Please design the leg of a spraying drone's landing gear. Four stand under the hub, splayed sideways by 15.5°.

Distances run down the leg from its top end. A socket of 16.2 bore holds the first 50 mm, with a 3 mm spring pin at 30. A cross brace's sleeve, 16.4 bore, is pinned at 142.4, also with a 3 mm pin. The leg ends at 307.3 in a printed tee of 16.4 bore on the skid. The ground is at about 331. Both pins run fore and aft.

In a hard landing on one side the leg takes 392 N upward and 196 N of friction, fore and aft or sideways. Assume that the printed tee gives no stiffness. It must not stay bent.

The worst slide is sideways, because friction then adds to what the splay does: 196 N × 272 mm + 392 N × 72 mm = 81.5 N m at the socket's mouth, less what the brace takes. A 16 × 2 tube has a section modulus of 275 mm³, so it sees up to 296 MPa. 6061 yields at about 276; 7075-T6 yields near 500, so the leg is made of that.

The pins run fore and aft, so their holes lie where a fore-and-aft slide stretches the tube most. At the brace that slide makes 37 N m, and with the holes taken out the tube sees 184 MPa. The other hole is inside the socket.

A sideways slide bends the tube the other way, and there the holes lie on the neutral axis.

The tube is sawn to 307.3 and cross-drilled twice with 3 mm.

The model, in build123d:

```python
"""Leg. z runs up the tube from its lower end; LEG_PIN_AT and BRACE_AT count down the leg from the hub's underside, 20 mm above the tube's top end."""

import math
from build123d import *

ARM_Z = 362  # arm axes over the floor; heights on the hub and the arms count from here
SHEET = 3
HUB_GAP = 40
FLOOR = -HUB_GAP / 2
UNDERSIDE = FLOOR - SHEET
SKID_Z = 13
LEG_SPLAY = 15.5
LEG_D = 16
LEG_WALL = 2
BRACE_Z = 182.5
SPRING_PIN_D = 3
LEG_SEAT = 20
LEG_PIN_AT = 50
SKID_TEE_SEAT = 11
COS_SPLAY = math.cos(math.radians(LEG_SPLAY))
LEG_SPAN = (ARM_Z + UNDERSIDE - SKID_Z) / COS_SPLAY  # along the leg, from the hub to the skid's axis
LEG_L = LEG_SPAN - LEG_SEAT - SKID_TEE_SEAT
BRACE_AT = (ARM_Z + UNDERSIDE - BRACE_Z) / COS_SPLAY


def facing(point, way):
    """A place whose z points along way."""
    return Plane(origin=point, z_dir=way).location


def make_tube(d, wall, length):
    with BuildPart() as tube:
        with BuildSketch():
            Circle(d / 2)
            Circle(d / 2 - wall, mode=Mode.SUBTRACT)
        extrude(amount=length)
    return tube.part


with BuildPart() as leg:
    add(make_tube(LEG_D, LEG_WALL, LEG_L))
    with Locations(*[facing((0, 0, LEG_L + LEG_SEAT - at), (0, 1, 0)) for at in (LEG_PIN_AT, BRACE_AT)]):
        Hole(SPRING_PIN_D / 2)

result = leg.part
```
